A servo motor's rear shield closes the housing, locates the shaft and carries brake and encoder. Datum: the housing's end face, z = 0, rearward positive.

- Housing: bore 122 mm, M5 threads at (±60, ±37.5), outline 139 mm across flats with hollow corners.
- Ball bearing 52 x 15 mm, z = -14 to +1. Load 155 N radial, 583 N rearward.
- Shaft nut, 38 mm diameter, turns behind the bearing.
- Brake, 22 N m: face at z = -11.5 over a shim, nominally 0.5 mm, chosen by depth gauge for each motor. Its 58 mm recess, 2.5 mm deep, must press on the bearing's outer ring. Four M4 screws on radius 34 at 45°, inserted from the rear.
- Feedback housing: seats at z = 15.5, bore 86 mm, four M5 screws on radius 51, first at 30°.
- Encoder ring: 56 mm diameter, rotatable, seat at z = 14; three M3 clamp screws on radius 31, first at 90°.
- Oil and coolant outside, IP65, about 110 °C.
- 3,000 a year.

Five neighbours must share one axis, so I cast the shape in A356 and turn every locating face. Spigot and bearing seat are cut in one chucking, and the rear register is cut from them. A metal mould gives the hollow between hub and spigot.

The spigot is 121.94 mm, a sliding fit, with an O-ring groove. The 52 mm seat ends in a shoulder at z = 1, which takes the rearward thrust. It starts at z = -13.5, so the bearing stands 0.5 mm proud and the brake can clamp it. At nominal sizes the brake's recess only just touches the ring (12 + 0.5 + 2.5 = 15 mm), so the shim must be chosen to give a light nip. The hub's 57.9 mm nose centres the brake. A 45 mm throat clears the nut.

The web is 13.5 mm thick. That depth lets the M5 threads, 9 mm long, stay blind with about 2 mm below the drill point, so they open no leak path. The brake screws' heads sink 4.5 mm into the rear face, inside the feedback housing. A 56 mm recess, 1.5 mm deep, centres the encoder ring while it turns.

The model, in build123d:

```python
"""Rear shield."""

from math import cos, hypot, radians, sin, tan
from build123d import *

FLANGE_T = 16
SPIGOT_L, SPIGOT_BORE, SHIELD_PLAY, SPIGOT_PLAY, HUB_BOSS_D = 9, 110, 0.06, 0.1, 14  # the spigot is H7/f6 in the housing; brake nose and rear register have SPIGOT_PLAY
SPIGOT_CORD, SPIGOT_GROOVE, SPIGOT_GROOVE_AT = 2, 2.5, 3
SMALL_CORD, SMALL_GROOVE, SQUEEZE = 1.5, 2, 0.8
SHIELD_STOCK = 1
LEAD_IN = 0.5
CLEAR = {2.5: 2.9, 3: 3.4, 4: 4.5, 5: 5.5}
COUNTERBORE = {4: (8, 4.5), 5: (9.5, 6.5)}
BODY, BODY_L = 139, 298
NOTCH = 45.5
NOTCH_R = 12
BODY_SCREWS = [(a * 60, b * 37.5) for a, b in ((1, 1), (-1, 1), (-1, -1), (1, -1))]
REAR_X = FLANGE_T + BODY_L
STATOR_D = 122
REAR_BEARING, REAR_BEARING_X = (25, 52, 15), 300  # 6205
NUT_X = REAR_BEARING_X + REAR_BEARING[2]
BRAKE_SCREW_R = 34
BRAKE_PILOT_D, BRAKE_PILOT_L = 58, 2.5
REAR_T, STEP_D, STEP_TOP, LAND_D, LAND_TOP = 7.5, 131, 14, 112, 15.5
SEAM = 0.6  # broken edge where the rear shield meets the housing
REAR_HUB_D, REAR_HUB_L, REAR_FLOOR, REAR_THROAT = 66, 11, 2, 45
REGISTER_D, REGISTER_BORE, REGISTER_L, REGISTER_GROOVE_AT = 86, 79, 6, 2
FEEDBACK_TURN = -15
FOOT_SCREW_R = 51
FOOT_THREAD_L = 9
MOUNT_RING_D = 56
MOUNT_RING_SUNK = 1.5
CLAMP_R = 31
DOWN = (Align.CENTER, Align.CENTER, Align.MAX)
CUT = Mode.SUBTRACT


def polar(r, angle):
    return r * cos(radians(angle)), r * sin(radians(angle))


def circle_of(r, count, first=0):
    return [polar(r, first + 360 * k / count) for k in range(count)]


def lean(depth, angle):
    return depth * tan(radians(angle))


BRAKE_SCREWS = circle_of(BRAKE_SCREW_R, 4, 45)
FOOT_THREADS = circle_of(FOOT_SCREW_R, 4, 45 + FEEDBACK_TURN)
CLAMPS = circle_of(CLAMP_R, 3, 90)
PITCH = {2.5: 0.45, 3: 0.5, 4: 0.7, 5: 0.8, 8: 1.25}
CLAMP_THREAD_L = 6.5


def outline(corners, plane=Plane.XY):
    """A face through corners (x, y) or (x, y, radius)."""
    with BuildSketch(plane) as sketch:
        with BuildLine():
            Polyline([c[:2] for c in corners], close=True)
        make_face()
        for radius in {c[2] for c in corners if len(c) > 2}:
            spots = [c for c in corners if c[2:] == (radius,)]
            fillet([v for v in sketch.vertices() if any(hypot(v.X - c[0], v.Y - c[1]) < 1e-6 for c in spots)], radius)
    return sketch.sketch


def half_section(corners):
    """A section to revolve about z, through corners (r, z) or (r, z, radius)."""
    return outline(corners, Plane.XZ)


def turned_by(corners, angle):
    c, s = polar(1, angle)
    return [(x * c - y * s, x * s + y * c, *rest) for x, y, *rest in corners]


def drill_depth(size, thread_l):
    """Full depth of the tap drill under a blind thread."""
    return thread_l + 2 * PITCH[size]


def tapped_hole(size, thread_l):
    """A blind thread from z = 0 down, with the tap drill's run-on and point."""
    core, depth = (size - PITCH[size]) / 2, drill_depth(size, thread_l)
    with BuildPart() as hole:
        revolve(half_section([(0, 0), (size / 2, 0), (size / 2, -thread_l), (core, -thread_l), (core, -depth), (0, -depth - lean(core, 20))]), Axis.Z)
    return hole.part


def seal_groove(radius, z, width, cord):
    """Corners of an O-ring groove in an outside diameter, toward +z."""
    root = radius - cord * SQUEEZE
    return [(radius, z), (root, z), (root, z + width), (radius, z + width)]


def rim_at(part, z):
    """The outer edge of the largest face at that height."""
    return part.faces().filter_by(Plane.XY).filter_by_position(Axis.Z, z - 0.01, z + 0.01).sort_by(SortBy.AREA)[-1].outer_wire()


def rear_plate_corners(inset):
    edge, notch = BODY / 2 - inset, NOTCH - inset
    quarter = [(edge, notch, 1.5 - inset), (notch, notch, NOTCH_R + inset), (notch, edge, 1.5 - inset)]
    return [corner for k in range(4) for corner in turned_by(quarter, 90 * k)]


REAR_SHOULDER = NUT_X - REAR_X
machined = True

s, spigot, register = SHIELD_STOCK, (STATOR_D - SHIELD_PLAY) / 2, (REGISTER_D - SPIGOT_PLAY) / 2
seat, throat, top, hub = REAR_BEARING[1] / 2, REAR_THROAT / 2, LAND_TOP + REGISTER_L, REAR_HUB_D / 2
pilot, nose = (BRAKE_PILOT_D - SPIGOT_PLAY) / 2, REAR_HUB_L + BRAKE_PILOT_L
with BuildPart() as shield:
    loft([outline(rear_plate_corners(0), Plane.XY.offset(-s)), outline(rear_plate_corners(lean(REAR_T + s, 2)), Plane.XY.offset(REAR_T))])
    fillet(shield.edges().group_by(Axis.Z)[-1], 0.8)
    # Spigot and bearing hub in front, round step and register behind; the register is cast full, as a pad for the risers
    Cylinder(SPIGOT_BORE / 2 + 2, 3 * REAR_T, mode=CUT)
    revolve(half_section([(seat - s, -nose - s), (hub, -nose - s), (hub + 1, REAR_FLOOR, 3), (SPIGOT_BORE / 2 - 1, REAR_FLOOR, 3), (SPIGOT_BORE / 2, -SPIGOT_L - s),
                          (spigot + s, -SPIGOT_L - s), (spigot + s + 0.4, -s, 1.5), (STEP_D / 2, -s), (STEP_D / 2 + 0.3, REAR_T - 1), (STEP_D / 2, STEP_TOP, 0.8), (LAND_D / 2 + 0.2, STEP_TOP),
                          (LAND_D / 2, LAND_TOP + s), (register + s + 0.3, LAND_TOP + s, 1.5), (register + s, top + s), (throat - s, top + s),
                          (throat - 2 * s, REAR_SHOULDER - s), (seat - 2 * s, REAR_SHOULDER - s, 1.5)]), Axis.Z)
    with Locations((0, 0, REAR_FLOOR + 1)), Locations(*BRAKE_SCREWS):
        Cone(HUB_BOSS_D / 2, HUB_BOSS_D / 2 + 0.7, REAR_FLOOR + 1 + nose + s, align=DOWN)
    if machined:
        between = SPIGOT_BORE / 2 - 5
        revolve(half_section([(0, -nose), (pilot - LEAD_IN, -nose), (pilot, LEAD_IN - nose), (pilot, -REAR_HUB_L), (between, -REAR_HUB_L),
                              (between, -SPIGOT_L), (spigot - LEAD_IN, -SPIGOT_L), (spigot, LEAD_IN - SPIGOT_L),
                              *seal_groove(spigot, -SPIGOT_GROOVE_AT - SPIGOT_GROOVE, SPIGOT_GROOVE, SPIGOT_CORD), (spigot, 0), (BODY, 0), (BODY, -top), (0, -top)]), Axis.Z, mode=CUT)
        revolve(half_section([(BODY, LAND_TOP), (register, LAND_TOP), *seal_groove(register, LAND_TOP + REGISTER_GROOVE_AT, SMALL_GROOVE, SMALL_CORD),
                              (register, top - LEAD_IN), (register - LEAD_IN, top), (0, top), (0, 2 * top), (BODY, 2 * top)]), Axis.Z, mode=CUT)
        recess, sunk = MOUNT_RING_D / 2, LAND_TOP - MOUNT_RING_SUNK
        revolve(half_section([(0, -nose), (seat + LEAD_IN, -nose), (seat, LEAD_IN - nose), (seat, REAR_SHOULDER), (throat, REAR_SHOULDER), (throat, sunk), (recess, sunk),
                              (recess, LAND_TOP), (REGISTER_BORE / 2, LAND_TOP), (REGISTER_BORE / 2, top), (0, top)]), Axis.Z, mode=CUT)
        chamfer(rim_at(shield, 0).edges(), SEAM)
        with Locations(*BODY_SCREWS):
            Hole(CLEAR[5] / 2)
        with Locations((0, 0, LAND_TOP)):
            with Locations(*BRAKE_SCREWS):
                CounterBoreHole(CLEAR[4] / 2, COUNTERBORE[4][0] / 2, COUNTERBORE[4][1])
            with Locations(*FOOT_THREADS):
                add(tapped_hole(5, FOOT_THREAD_L), mode=CUT)
            with Locations(*CLAMPS):
                add(tapped_hole(3, CLAMP_THREAD_L), mode=CUT)

result = shield.part
```
